A countertop rice machine is filled from above, and its lid needs a place to stand on edge meanwhile. This part holds it against the machine's flat left side.

- Fixings: two M4 screws into the side, 150 mm apart on a level line. Take that line as datum.
- Lid: about 0.5 kg; over the first 70 mm its front and side edges are up to 23 mm thick. At the middle of the back edge a magnet hangs under it and makes it 30 mm thick.
- The lid goes in from above with one hand, often without looking.
- It may stand out 50 mm from the side at most.
- A hand may push its top outward with 50 N.
- Wet kitchen, daily wiping, rough handling in rental.
- 1,500 a year.

The lid needs a trough, and the machine's side can serve as one of its walls. So one strip of 1.5 mm 304, laser cut with three bends, is enough. Stainless needs no coating that a lid could scrape off.

The strip lies flat on the side at the screws, turns outward above them, then up. The screws stay below the trough, where a driver reaches them and their heads can't touch the lid. The trough is 34.5 wide, 11.5 more than the lid's front and side edges, and 76.5 deep. A 12 mm lip flared by 40° guides the lid in and brings the reach to about 43, within the 50 allowed.

The lid's back edge sets that width: at its magnet it is 30 thick, which leaves 4.5. A trough of 27.5 is enough for the other edges, but 2.5 too narrow for this one, and a lid put in that way without looking sticks at the flare. In the wider trough the lid leans a little more on its thinner edges.

It is 189 long, 19.5 beyond each screw. A push of 50 N at the lip, 98 above the screws, gives 4,900 N mm there; over the 180 × 1.5 left beside the holes that is 73 MPa, far below yield. Free corners are rounded to 4 for passing hands.

CAD program (build123d, mm):

```python
"""Lid holder, drawn where it sits on the machine.

x runs across, with the machine's left side at -178; y runs to the back; z runs up from the counter, with the line of the screws at 190.
"""

import math
from build123d import *

def tan(degrees):
    return math.tan(math.radians(degrees))


def polar(centre, distance, degrees):
    return centre[0] + distance * math.cos(math.radians(degrees)), centre[1] + distance * math.sin(math.radians(degrees))


def bearing_of(a, b):
    return math.degrees(math.atan2(b[1] - a[1], b[0] - a[0]))


LEFT, RIGHT = -1, 1
FLANK = {LEFT: 178, RIGHT: 172}  # outer faces of the side covers
SIDE_FIXINGS = [(187.5, 190), (337.5, 190)]
HOLDER_Y, HOLDER_SHEET, HOLDER_REACH, HOLDER_Z, HOLDER_LIP, HOLDER_FLARE, HOLDER_R = (168, 357), 1.5, 36, (180, 201, 279), 12, 40, 4
CLEAR = {3: 3.4, 4: 4.5, 5: 5.5, 6: 6.6}
ADD = Mode.ADD
CUT = Mode.SUBTRACT
BASED = (Align.CENTER, Align.CENTER, Align.MIN)


def across(x):
    """Sketch plane with (y, z) as its axes."""
    return Plane.YZ.offset(x)


def facing(y):
    """Sketch plane with (x, z) as its axes; it looks to the front."""
    return Plane.XZ.offset(-y)


def outline(points, radius=0):
    """A closed outline. A point (u, v, r) has a corner radius of its own."""
    area = sum(a[0] * b[1] - a[1] * b[0] for a, b in zip(points, [*points[1:], points[0]]))
    points = points if area > 0 else points[::-1]
    with BuildSketch() as sketch:
        Polygon(*[p[:2] for p in points], align=None)
        for p in points:
            if r := p[2] if len(p) > 2 else radius:
                fillet(sketch.vertices().sort_by_distance((p[0], p[1], 0))[0], r)
    return sketch.sketch.face()


def prism(plane, shape, depth, mode=ADD):
    return extrude(plane * shape, depth, dir=plane.z_dir, mode=mode)


def pegs(plane, spots, d, depth, mode=ADD, draft=0):
    """Round bosses or holes, from the plane along its normal; d is at the far end."""
    with Locations(plane), Locations(*spots):
        if draft:
            Cone(d / 2 + depth * tan(draft), d / 2, depth, align=BASED, mode=mode)
        else:
            Cylinder(d / 2, depth, align=BASED, mode=mode)


def bent(points, thickness, radius):
    """The section of a bent strip. The points run along one face; the metal lies to the left of them."""
    ways = [bearing_of(a, b) for a, b in zip(points, points[1:])]
    near, far = [points[0]], [polar(points[0], thickness, ways[0] + 90)]
    for p, a, b in zip(points[1:], ways, ways[1:]):
        turn = (b - a + 180) % 360 - 180
        near.append((*p, radius + thickness * (turn > 0)))
        far.append((*polar(p, thickness / math.cos(math.radians(turn / 2)), a + turn / 2 + 90), radius + thickness * (turn < 0)))
    return outline([*near, points[-1], polar(points[-1], thickness, ways[-1] + 90), *far[::-1]])


x, (z0, z1, z2) = -FLANK[LEFT], HOLDER_Z
path = [(x, z0), (x, z1 + HOLDER_SHEET), (x - HOLDER_REACH + HOLDER_SHEET, z1 + HOLDER_SHEET), (x - HOLDER_REACH + HOLDER_SHEET, z2)]
with BuildPart() as holder:
    prism(facing(HOLDER_Y[1]), bent([*path, polar(path[-1], HOLDER_LIP, 90 + HOLDER_FLARE)], HOLDER_SHEET, HOLDER_SHEET), HOLDER_Y[1] - HOLDER_Y[0])
    fillet(holder.edges().filter_by(GeomType.LINE).filter_by(lambda edge: abs(edge.length - HOLDER_SHEET) < 0.001), HOLDER_R)
    pegs(across(x - HOLDER_SHEET), SIDE_FIXINGS, CLEAR[4], HOLDER_SHEET, CUT)

result = holder.part
```
